- Keeps loose leads off a turning brake disc in a motor, and carries two small sockets.
- Datum: mounting face z = 0, rear positive; shaft axis at x = y = 0, y up.
- Two M3 threads in that face at (-21, 54.5) and (8, 54.5).
- Turning parts: up to 40 mm radius, from z = -32 to -22.8. The fixed brake body, also 40 mm in radius, follows to the rear.
- The housing's wall is at y = 59.
- Sockets: 8 mm round with a flat below, at (-12, 49) and (-1, 49), pointing rearward. They snap into a 1 mm sheet and take the push of their plugs.
- Four leads, up to 1.5 mm thick, come from the front above the disc.
- 112 °C; 20,000 a year.

One bent sheet does both jobs: an upright flange for the sockets and a shelf below the leads. The sockets' snaps set the thickness at 1 mm. Aluminium 5052-H32 bends at a 1 mm inside radius without cracking and does not mind the heat.

The shelf lies at y = 42, 2 mm clear of the turning disc, and reaches forward to z = -33, just past the front of the turning parts. It is 37 mm wide, which covers both sockets and gives the leads room to lie in bows.

The flange rises to y = 58, under the housing's wall. Two screws at its top corners hold it, and the sockets' holes lie between them on either side of the middle, so that a plug's push is shared by both. Holes and outline are cut in one stroke, then the sheet is bent. Tumbling takes off the burrs that would chafe the leads.

The part in CadQuery (millimetres):

```python
"""Lead guard."""

import math

import cadquery as cq

GUARD_LEN = 33
GUARD_T = 1
GUARD_X = (-25, 12)
GUARD_Y = (42, 58)
GUARD_SCREWS = [(-21, 54.5), (8, 54.5)]
BRAKE_JACK_AT = (-12, 49)
SENSOR_JACK_AT = (-1, 49)
JACK_D = 8
JACK_FLAT = 3.3
CLEARANCE = {3: 3.4, 4: 4.5}
JACKS = [BRAKE_JACK_AT, SENSOR_JACK_AT]


def jack_section(d, play=0, at=(0, 0)):
    """Round with a flat below."""
    r = (d + play) / 2
    flat = JACK_FLAT + play / 2
    half = math.sqrt(r**2 - flat**2)
    return (
        cq.Workplane("XY", origin=(*at, 0))
        .moveTo(-half, -flat)
        .threePointArc((0, r), (half, -flat))
        .close()
    )


mid_x = sum(GUARD_X) / 2

guard = (
    cq.Workplane("YZ", origin=(GUARD_X[0], 0, 0))
    .polyline([
        (GUARD_Y[0], -GUARD_LEN),
        (GUARD_Y[0] + GUARD_T, -GUARD_LEN),
        (GUARD_Y[0] + GUARD_T, 0),
        (GUARD_Y[1], 0),
        (GUARD_Y[1], GUARD_T),
        (GUARD_Y[0], GUARD_T),
    ])
    .close()
    .extrude(GUARD_X[1] - GUARD_X[0])
    .edges("|Z and >Y").fillet(2)
    .edges("|Y and <Z").fillet(2)
)
for inset, radius in ((0, 2 * GUARD_T), (GUARD_T, GUARD_T)):
    bend = cq.selectors.NearestToPointSelector((mid_x, GUARD_Y[0] + inset, GUARD_T - inset))
    guard = guard.edges("|X").edges(bend).fillet(radius)

guard = guard.cut(
    cq.Workplane("XY").pushPoints(GUARD_SCREWS).circle(CLEARANCE[3] / 2).extrude(GUARD_T)
)
for at in JACKS:
    guard = guard.cut(jack_section(JACK_D, 0.1, at).extrude(GUARD_T))

result = guard
```
